- Core of a 1 kW laser-welding head: holds three 20 mm optics in line. 100 a year.
- Datum: beam axis at the lower face; z up, front +x. Heights in mm.
- Below: nozzle, M24x1.5, 10 long. Purge fitting M5 on side -y, z 12, opening under the lowest optic.
- Optic drawers from the front, z 18, 123, 149: tongues 29.8 x 11.8, 39 long; fitted screws 4 mm/M3 at y ±20. Optics must return within 0.05; O-rings 1.5 thick.
- Side +y: motor with tilting glass, 20.6 across, axis z 58; its block's M4 screws x ±10, z 37.
- Side -y: cooler, M3 screws z 88, 112.
- Back: bracket with M4 threads y ±17, z 76, 100; 4 mm dowels y ±17, z 88.
- Top, z 170: fibre plate, boss 24 x 8, adjustable 0.5 each way; M4 screws x ±19, y ±14.
- Front cover: M3, y ±12, z 41.

All optics refer to one block, so it is milled from 6061-T6 bar, 50 x 50 x 170 mm. Aluminium also leads stray heat to the cooler. The block is anodised.

Three slots, 30 x 12 mm and 40 mm deep, take the drawers and leave a 10 mm back wall. Reamed 4 mm holes, positioned within 0.05 mm, bring each drawer back to its place. A shallow recess round each slot holds the O-ring under the drawer's face, so no seal slides.

The beam's way is 15 mm. It is 5 mm narrower than the optics, so stray light falls on cooled metal and not on their rims.

A 21.5 mm side bore, 35 mm deep, lets the glass in and gives it room to tilt. On top, a 25 mm recess gives the boss 0.5 mm each way, and four M4 set screws from the sides shift it.

Screws pass through from the front to the bracket, with heads sunk 8 mm. Dowel holes of 4.03 mm let the head slip on and off.

The part in CadQuery (millimetres):

```python
"""Head body. Here z counts from the nozzle's tip, 162 below the body's lower face, so the brief's heights are 162 less."""

from math import radians, tan
import cadquery as cq

PITCH = {3: 0.5, 4: 0.7, 5: 0.8, 6: 1, 8: 1.25, 10: 1.5, 12: 1.75, 16: 2}
CLEARANCE = {3: 3.4, 4: 4.5, 5: 5.5, 6: 6.6, 8: 9, 10: 11, 12: 13.5}
HEAD_W = 50
HEAD_Z = (162, 348)
HEAD_GABLE = (5, 16)  # the socket plate, on top of the body
BODY_TOP = HEAD_Z[1] - HEAD_GABLE[1]
PLATE_BOSS, CENTRING = (24, 8), 0.5  # the socket plate's boss, and how far four set screws shift it each way; the focus moves four times as far
CENTRING_SCREW, CENTRING_Z = (4, 12), 327.5
SOCKET_SCREWS, SOCKET_SCREW = [(x, y) for x in (-19, 19) for y in (-14, 14)], (4, 20)
SOCKET_SCREW_TAP_L = 10.5
BEAM_D = 15  # the cooled body is the narrowest stop for the beam, and shades the optics' seals
HEAD_THREAD = (24, 1.5)
HEAD_SCREWS = [(y, z) for y in (-17, 17) for z in (238, 262)]
HEAD_SCREW_SINK = 8
HEAD_DOWELS, HEAD_DOWEL = [(y, 250) for y in (-17, 17)], (4, 12)
HEAD_DOWEL_BORE = HEAD_DOWEL[0] + 0.03  # the dowels are pressed into the bracket, and the head slips onto them
COVER_SCREWS = [(y, 203) for y in (-12, 12)]
DRAWER_TAP_L, BLOCK_TAP_L, WATER_TAP_L, PORT_TAP_L = 9, 11.5, 7, 5.3
SCREW_POCKET = 8
DRAWER_Z = (180, 285, 311)
DRAWER_SLOT = (30, 12, 40)
DRAWER_SCREW_Y, DRAWER_SCREW = 20, (4, 12, 3, 7)  # fitted screws: the shoulder's diameter and length, the thread and its length
DRAWER_REAM_L, DRAWER_SCREW_TAP_L = 5.5, 12.5
DRAWER_RECESS = (2, 1.2)
WOBBLE_Z = 220
WOBBLE_PORT = (21.5, 35)
MOTOR_BLOCK_SCREWS = [(-10, 199), (10, 199)]
WATER_SCREW_Z = (250, 274)
WATER_D = 4.2
PURGE_Z, PURGE_L = 174, 15  # the purge fitting's hole, which opens under the lowest optic; the fitting is stoppered

# The body's faces, looking outwards; on the four sides, local x runs across and local y is the height z
SIDES = [
    cq.Plane((x * HEAD_W / 2, y * HEAD_W / 2, 0), xDir=(-y, x, 0), normal=(x, y, 0))
    for x, y in ((1, 0), (0, 1), (-1, 0), (0, -1))
]
FRONT, LEFT, BACK, RIGHT = SIDES
TOP = cq.Plane((0, 0, BODY_TOP), xDir=(1, 0, 0), normal=(0, 0, 1))
BOTTOM = cq.Plane((0, 0, HEAD_Z[0]), xDir=(1, 0, 0), normal=(0, 0, -1))


def drill(body, face, points, d, depth):
    return body.copyWorkplane(cq.Workplane(face)).pushPoints(points).hole(d, depth)


def tap(body, face, points, m, depth, blind=True):
    """Tapped holes; a blind one is drilled three pitches deeper."""
    body = drill(body, face, points, m, depth)
    if blind:
        body = drill(body, face, points, m - PITCH[m], depth + 3 * PITCH[m])
    return body


def ream(body, face, points, d, depth):
    """Blind holes for dowels; the drill goes a little deeper than the reamer."""
    body = drill(body, face, points, d, depth)
    return drill(body, face, points, round(d - 0.2, 1), depth + 0.5)


DRAWER_SCREWS = [(side * DRAWER_SCREW_Y, z) for z in DRAWER_Z for side in (-1, 1)]
WATER_SCREWS = [(0, z) for z in WATER_SCREW_Z]
HEAD_TAP_L = DRAWER_Z[0] - HEAD_Z[0]
PLATE_RECESS_D = PLATE_BOSS[0] + 2 * CENTRING
PURGE_PORT = (0, PURGE_Z)


def drawer_slots(body, depth, wider=0):
    return (
        body.copyWorkplane(cq.Workplane(FRONT))
        .pushPoints([(0, z) for z in DRAWER_Z])
        .slot2D(DRAWER_SLOT[0] + 2 * wider, DRAWER_SLOT[1] + 2 * wider)
        .cutBlind(-depth)
    )


body = cq.Workplane("XY", origin=(0, 0, HEAD_Z[0])).box(
    HEAD_W, HEAD_W, BODY_TOP - HEAD_Z[0], centered=(True, True, False)
)
body = drawer_slots(body, DRAWER_SLOT[2])
body = drawer_slots(body, DRAWER_RECESS[1], DRAWER_RECESS[0])
body = drill(body, TOP, [(0, 0)], BEAM_D, BODY_TOP - HEAD_Z[0])
body = drill(body, TOP, [(0, 0)], PLATE_RECESS_D, PLATE_BOSS[1] + 1)
body = body.cut(  # the drill's point
    cq.Workplane(
        obj=cq.Solid.makeCone(
            PLATE_RECESS_D / 2,
            0,
            PLATE_RECESS_D / 2 / tan(radians(59)),
            pnt=cq.Vector(0, 0, BODY_TOP - PLATE_BOSS[1] - 1),
            dir=cq.Vector(0, 0, -1),
        )
    )
)
body = tap(body, BOTTOM, [(0, 0)], HEAD_THREAD[0], HEAD_TAP_L, blind=False)
body = tap(body, TOP, SOCKET_SCREWS, SOCKET_SCREW[0], SOCKET_SCREW_TAP_L)
for side in SIDES:
    body = tap(body, side, [(0, CENTRING_Z)], CENTRING_SCREW[0], (HEAD_W - PLATE_RECESS_D) / 2 + 1, blind=False)
body = drill(body, FRONT, HEAD_SCREWS, CLEARANCE[4], HEAD_W)
body = drill(body, FRONT, HEAD_SCREWS, SCREW_POCKET, HEAD_SCREW_SINK)
body = ream(body, FRONT, DRAWER_SCREWS, DRAWER_SCREW[0], DRAWER_REAM_L)
body = tap(body, FRONT, DRAWER_SCREWS, DRAWER_SCREW[2], DRAWER_SCREW_TAP_L)
body = tap(body, FRONT, COVER_SCREWS, 3, DRAWER_TAP_L)
body = ream(body, BACK, HEAD_DOWELS, HEAD_DOWEL_BORE, HEAD_DOWEL[1] / 2 + 1)
body = drill(body, LEFT, [(0, WOBBLE_Z)], *WOBBLE_PORT)
body = tap(body, LEFT, MOTOR_BLOCK_SCREWS, 4, BLOCK_TAP_L)
body = tap(body, RIGHT, WATER_SCREWS, 3, WATER_TAP_L)
body = drill(body, RIGHT, [PURGE_PORT], WATER_D, PURGE_L)
body = tap(body, RIGHT, [PURGE_PORT], 5, PORT_TAP_L, blind=False)

result = body
```
